A robot arm's cable harness runs along its castings and has to be held at intervals, so that it can't slide or chafe when the arm swings.

- The harness is a round bundle, 19 to 27 mm across. It is held by an ordinary cable tie and runs parallel to the mounting face.
- Each casting offers a machined pad, 20 to 24 mm along the harness by 48 mm across, with two M6 threads 30 mm apart across its middle. The pads stand about 5 mm or more above the rough casting. Along the harness the casting can rise again: at the tightest pad, 29 mm from the screws, it lies only about 3 mm below the level of the pad.
- The tie must be threaded round beside the pad, and must not slip off the end.
- Allow for a 50 N pull on the bundle, away from the casting.
- Spatter and shop dust; no sharp edges against the cable.
- 2,000 a year.

The tie needs something to go round that overhangs the pad, where the step leaves room to thread it: about 3 mm at the tightest pad, for a strap just under 2 mm thick. A flat plate does this without a bend: 3 mm S355, laser-cut, tumbled to take the edges off and powder-coated.

The foot is 46 mm wide, with two 6.6 mm holes 30 mm apart. Past the pad the plate narrows to a tongue 16 mm wide, straight for 14 mm, which takes a broad tie. The tongue ends in a hammer head 22 mm wide, so a tie can't slide off even when it is a little slack.

A 50 N pull at mid-tongue acts 29 mm from the screws: 1,450 N mm on the 32.8 by 3 mm left beside the two holes is 29 MPa. The plate is 51 mm long overall.

The model, in CadQuery:

```python
"""Tie plate."""

import cadquery as cq

CLEAR = {4: 4.5, 5: 5.5, 6: 6.6, 8: 9, 10: 11, 12: 13.5, 16: 17.5, 20: 24}

TIE_PITCH = 30
TIE_T = 3

HEEL = 9
WIDTH = 46
TONGUE = 16
TONGUE_LENGTH = 40


def foot(length):
    return (
        cq.Workplane("XY")
        .box(HEEL + length, WIDTH, TIE_T, centered=(False, True, False))
        .translate((-HEEL, 0, 0))
        .edges("|Z and <X")
        .fillet(4)
        .faces(">Z")
        .workplane(origin=(0, 0, TIE_T))
        .rarray(1, TIE_PITCH, 1, 2)
        .hole(CLEAR[6])
    )


def tongue(start):
    """A tongue with a hammer head, round which the cable tie goes."""
    side = [
        (0, WIDTH / 2),
        (10, WIDTH / 2),
        (12, TONGUE / 2),
        (TONGUE_LENGTH - 14, TONGUE / 2),
        (TONGUE_LENGTH - 13, 11),
        (TONGUE_LENGTH - 8, 11),
    ]
    return (
        cq.Workplane("XY", origin=(start, 0, 0))
        .polyline([(x, -y) for x, y in side] + side[::-1])
        .close()
        .extrude(TIE_T)
    )


result = foot(10).union(tongue(10))
```
